A drone camera needs a holder that damps vibration and lets a finger set its tilt. Sizes in mm from the tilt axis, camera looking toward -x.

- The camera's body is 14 x 14, with M2 side holes on the tilt axis. It is pushed in from the front and should have no play.
- Two fixed cheeks stand 15.7 apart. Each carries a round 7 trunnion on the axis, which ends 7.0 from the middle with its edge eased to 6.7. On its end stands a cone, 1.9 wide at the root and 0.5 high, which springs into the camera's side hole.
- The tilt must hold against 3 N on the lens, 13 ahead of the axis.
- Behind the axis, at 6 or more from the middle, each cheek has a stop face at x = 6.5. It is upright up to z = -2.4 and leans back 40 degrees above that. A 45 degree blend of 0.4 fills the corner between cheek and stop. The holder must rest on it when level and at 40 degrees up.
- The floor is 9.4 below the axis.

No tools and no loose pieces. 3,000 a year.

One soft piece can grip the camera, damp it and brake the tilt, so I mould it in TPU of 95 Shore A.

It is a sleeve with 1 mm walls and 13.7 mm inside. The 14 mm camera stretches it by 0.3 mm and has no play. Camera and walls are then 16 mm wide at the axis, between cheeks 15.7 mm apart, so the sides are squeezed and push each cheek out by up to 0.15 mm, which adds friction. Over the top and bottom the sleeve is a band only 5 mm long, which keeps it clear of the floor at full tilt. The sides widen around the eyes.

The lens load asks for 3 x 13 = 39 N mm. Each eye is 6.3 mm and stretches over the 7 mm trunnion. I estimate 80 to 155 N mm when new and about 60% of that after the material relaxes, so an aged sample must be tested. A mouth 7 mm wide and 0.3 mm deep guides each eye onto its trunnion.

Behind the eyes the sides end in flat heels at x = 6.5, which meet the stops. The room for the camera has a lead-in at the front.

The damping needs two changes to the cheeks, which I ask of their designer. Without them vibration bypasses the sleeve:

- Cones 1.0 mm wide at the root. At 1.9 mm they fill the mouths of the camera's M2 holes, which are about 1.6 mm wide; at 1.0 mm they leave at least 0.3 mm all round.
- Trunnions that end 7.1 mm from the middle. At 7.0 mm they are flush with the sides of the 14 mm camera, and only the give of the cheeks keeps them off it; at 7.1 mm they clear it by at least 0.1 mm.

With the cheeks pushed out by 0.15 mm, the 0.5 mm high cones still reach 7.0 - (7.1 + 0.15 - 0.5) = 0.25 mm into the holes and catch the camera if it slips. Once they click in, a finger sets the camera to the middle of its travel of at least 0.6 mm, so that it doesn't lean on them.

The shorter trunnion loses 0.1 mm of grip at the full 0.7 mm stretch. The eye's mouth is therefore 0.3 mm deep and not 0.5 mm, which regains 0.2 mm at half that stretch, so the estimate for the tilt stands.

The model, in CadQuery:

```python
"""Camera cradle. A soft sleeve with an eye in each side. The origin is the pivot; the camera looks along -x."""

from math import radians, tan
import cadquery as cq

DRAFT = 0.6  # of moulded faces


def symmetric(half):
    """Closes half an outline with its mirror image about the x axis."""
    return half + [(x, -y) for x, y in reversed(half) if y]


CAMERA = 14
SLEEVE_STRETCH, SLEEVE_T, SLEEVE_L, SLEEVE_LEAD = 0.3, 1, 5, 0.4
SLEEVE_IN = (CAMERA - SLEEVE_STRETCH) / 2
SLEEVE_OUT = SLEEVE_IN + SLEEVE_T
HUB_X, HUB_Z, HUB_R = 6.3, 6.3, 5.5  # its sides widen round their eyes
HEEL_X, HEEL_Z = 6.5, 6.2  # and end behind the camera in heels that meet the stops
TRUNNION_D = 7
TRUNNION_GRIP = 0.7
EYE_LEAD = 0.3  # depth of each eye's mouth, which opens to the trunnion's diameter; shallow, to grip a trunnion that ends clear of the camera
ROOT_BLEND = 0.4


def camera_room(reach):
    """The room in the cradle from one side: drafted both ways from the pivot, with a lead-in where a wall of that reach begins."""
    lean = tan(radians(DRAFT))
    lead = 2 * SLEEVE_LEAD - reach
    return symmetric([(2 * HUB_X, SLEEVE_IN + 2 * HUB_X * lean), (0, SLEEVE_IN), (lead, SLEEVE_IN - lead * lean),
                      (-reach, SLEEVE_IN + SLEEVE_LEAD), (-2 * HUB_X, SLEEVE_IN + SLEEVE_LEAD)])


def eye_mouth(side):
    """The lead-in of the cradle's eye on that side."""
    return cq.Workplane(obj=cq.Solid.makeCone(
        TRUNNION_D / 2, (TRUNNION_D - TRUNNION_GRIP) / 2, EYE_LEAD,
        pnt=cq.Vector(0, side * SLEEVE_OUT, 0), dir=cq.Vector(0, -side, 0)))


band, heel_y = SLEEVE_L / 2, SLEEVE_OUT - ROOT_BLEND
side = [(HEEL_X, HEEL_Z), (band, HUB_Z), (band, 2 * SLEEVE_OUT), (-band, 2 * SLEEVE_OUT), (-band, HUB_Z), (-HUB_X, 0)]
plan = [(HEEL_X + SLEEVE_T, heel_y - SLEEVE_T), (HEEL_X - SLEEVE_T, heel_y + SLEEVE_T), (-2 * HUB_X, heel_y + SLEEVE_T)]

section = cq.Sketch().rect(2 * SLEEVE_OUT, 2 * SLEEVE_OUT).vertices().fillet(SLEEVE_T).reset()
profile = (
    cq.Sketch()
    .polygon(symmetric(side) + side[:1])
    .vertices("<X").fillet(HUB_R).reset()
    .vertices(">X").fillet(SLEEVE_T).reset()
)
room = (
    cq.Workplane("XY").polyline(camera_room(HUB_R)).close().extrude(SLEEVE_OUT, both=True)
    .intersect(cq.Workplane("XZ").polyline(camera_room(band)).close().extrude(SLEEVE_OUT, both=True))
)

cradle = (
    cq.Workplane("YZ").placeSketch(section).extrude(2 * HUB_X, both=True, taper=DRAFT)
    .intersect(cq.Workplane("XZ").placeSketch(profile).extrude(2 * SLEEVE_OUT, both=True))
    # The heels are chamfered to clear the blend at the cheeks' roots
    .intersect(cq.Workplane("XY").polyline(symmetric(plan)).close().extrude(2 * SLEEVE_OUT, both=True))
    .cut(room)
    .cut(cq.Workplane("XZ").circle((TRUNNION_D - TRUNNION_GRIP) / 2).extrude(2 * SLEEVE_OUT, both=True))
)
for side in (1, -1):
    cradle = cradle.cut(eye_mouth(side))

result = cradle
```
